The rear of a robot cell is open for conveyors. A light curtain guards the opening up to 1885 above the floor, and this part closes what is left above it.

- It is fixed to the robot side of two posts, each 101.6 wide, with 1496.8 between them.
- Each post has two M5 threads, 779 from the cell's middle, at heights of 1922.5 and 2152.5. The posts belong to a weldment, so allow for 0.7 mm of error.
- A rail's underside lies at 2198.
- No gap may remain between this part and the curtain's field. The field lies 92 outward of the posts' robot side; its sender and receiver stand between the posts and also end at 1885.
- Someone may lean on the middle with 100 N. It should give less than 10 mm and spring back.
- It must come off for access to the robot.
- Dry hall; 40 a year.

The span between the screws is 1558, and a flat sheet would be far too limp. I bend 1.52 mm DC01 along both long edges, with 20 mm flanges toward the robot. That raises the stiffness about seventy times, to 6,700 mm⁴. With 100 N in the middle it gives 5.7 mm, at about 106 MPa, so it springs back. No ribs or thicker sheet are needed.

It is 1600 wide and laps each post by about 50. In height it runs from 1880 to 2195. That overlaps the curtain's field by 5 in height and stays 3 under the rail. But the field lies 92 further out, so the face alone would leave a gap through which a hand can reach down. A flap of the same sheet closes it. It is spot-welded to the outer face, 1490 long to pass between the posts, and slopes outward and down at 45 degrees until it ends right over the field, at 1887. That leaves 2 over the field, sender and receiver, too little for a finger. A level shelf there would lie along the beams and could mirror the upper ones past a hand; the slope sends none of them to the receiver. The flap isn't counted in the stiffness above, and only adds to it.

Four screws hold it, so one person with a key can take it off. It weighs 9.3 kg. It comes 20 toward the robot, then 40 down to pass under the lamps' leads, and then 75 more toward the robot, so that the flap is clear of the posts before it is lowered further. The holes are 6.6 for M5 screws and take up 0.8 of error in the posts. Laser cutting, three bends and a row of spot welds need no tooling at this volume, and powder coating protects it.

The model, in CadQuery:

```python
"""Fascia, drawn about its middle, which lies 2037.5 above the floor: x along it, y up, z from the posts' faces toward the robot."""

import math
import cadquery as cq

CLEARANCE = {3: 3.4, 4: 4.5, 5: 5.5, 6: 6.6, 8: 9, 10: 11, 12: 13.5, 16: 17.5}
SKIN_T, SKIN_R = 1.52, 1.6
PANEL_FLANGE = 20
FASCIA_WIDTH, FASCIA_Z, FASCIA_SCREW = 1600, (1880, 2195), (779, 115)
FLAP_LENGTH, FLAP_REACH, FLAP_EDGE_Z, FLAP_LAP = 1490, 92, 1887, 20  # the flap ends over the light curtain's field, which lies that far out and reaches up to 1885

size = (FASCIA_WIDTH, FASCIA_Z[1] - FASCIA_Z[0])
flange = PANEL_FLANGE

w, h = size
edge = FLAP_EDGE_Z - sum(FASCIA_Z) / 2
knee = edge + FLAP_REACH  # a slope of 45 degrees, which mirrors no beam into the receiver

panel = (
    cq.Workplane("YZ", origin=(-w / 2, 0, 0))
    .polyline([
        (-h / 2, flange),
        (-h / 2, 0),
        (h / 2, 0),
        (h / 2, flange),
        (h / 2 - SKIN_T, flange),
        (h / 2 - SKIN_T, SKIN_T),
        (-h / 2 + SKIN_T, SKIN_T),
        (-h / 2 + SKIN_T, flange),
    ])
    .close()
    .extrude(w)
)
# inside of the bends, then outside
panel = panel.edges("|X").filter(lambda e: abs(e.Center().z - SKIN_T) < 0.01).fillet(SKIN_R)
panel = panel.edges("|X").filter(lambda e: abs(e.Center().z) < 0.01).fillet(SKIN_R + SKIN_T)

slant = SKIN_T * math.sqrt(0.5)
inner_knee = knee + SKIN_T * math.tan(math.radians(22.5))
flap = (
    cq.Workplane("YZ", origin=(-FLAP_LENGTH / 2, 0, 0))
    .polyline([
        (knee + FLAP_LAP, 0),
        (knee, 0),
        (edge, -FLAP_REACH),
        (edge + slant, -FLAP_REACH - slant),
        (inner_knee, -SKIN_T),
        (knee + FLAP_LAP, -SKIN_T),
    ])
    .close()
    .extrude(FLAP_LENGTH)
)
# inside of the bend, then outside
flap = flap.edges(cq.selectors.NearestToPointSelector((0, inner_knee, -SKIN_T))).fillet(SKIN_R)
flap = flap.edges(cq.selectors.NearestToPointSelector((0, knee, 0))).fillet(SKIN_R + SKIN_T)

holes = (
    cq.Workplane("XY")
    .rarray(2 * FASCIA_SCREW[0], 2 * FASCIA_SCREW[1], 2, 2)
    .circle(CLEARANCE[6] / 2)
    .extrude(SKIN_T)
)

panel = panel.union(flap)  # the flap, spot-welded on
panel = panel.cut(holes)  # wide for M5, to take up the frame's weld tolerance

result = panel
```
